Once a user has set the speed needle on a gripper, vibration at 120 cycles a minute must not turn it. This nut locks it. The needle's M2.5 x 0.35 thread stands at least 1.9 mm out of its holder, measured from the holder's outer face, which is the datum. That face is a hexagon 4.5 mm across flats, and the nut jams against it. The user holds the needle with a screwdriver while tightening, so the needle's slotted end has to stay clear. Tightening torque is 0.1 N·m. It works in oil mist. Allow for 2,000 a year.

At 1.4 mm thick the nut has four turns of thread and still leaves the needle's end standing out for the screwdriver. A tightening torque of 0.1 N·m gives about 0.1 / (0.2 x 0.0025) = 200 N, which is roughly 36 MPa of shear in the thread. Brass carries that.

I make it from hexagon bar 4 mm across flats: faced, chamfered, tapped and parted off, then nickel plated. It is smaller than the holder's 4.5 mm hexagon, so a spanner on the nut doesn't catch the holder and loosen it. The corners are chamfered on both faces, and the thread has a lead-in on the face that starts on the needle.

CAD program (CadQuery, mm):

```python
"""Lock nut. z runs from its outer face toward the holder; the face at z = NUT_T jams against the holder's outer face, the datum."""

from math import cos, radians, tan
import cadquery as cq

M2_5_FINE = (2.5, 0.35, 2.15)
NUT_AF, NUT_T = 4, 1.4
LEAD = 0.15  # lead-in of the nut's thread


def half_section(*corners):
    """The outline of a turned piece, as (diameter, z)."""
    return cq.Workplane("XZ").polyline([(d / 2, z) for d, z in corners]).close()


def corner_cone(af):
    """Diameter and depth of the 30 degree chamfer that takes off a hexagon's corners."""
    d = af / cos(radians(30)) + 0.1
    return d, (d - af) / 2 * tan(radians(30))


d, depth = corner_cone(NUT_AF)
turned = half_section(
    (0, 0), (NUT_AF, 0), (d, depth), (d, NUT_T - depth), (NUT_AF, NUT_T), (0, NUT_T)
).revolve(360, (0, 0), (0, 1))

nut = (
    cq.Workplane("XY")
    .polygon(6, NUT_AF / cos(radians(30)))
    .extrude(NUT_T)
    .intersect(turned)
    .faces(">Z")
    .workplane(origin=(0, 0, NUT_T))
    .cskHole(M2_5_FINE[0], M2_5_FINE[0] + 2 * LEAD, 90)
)

result = nut
```
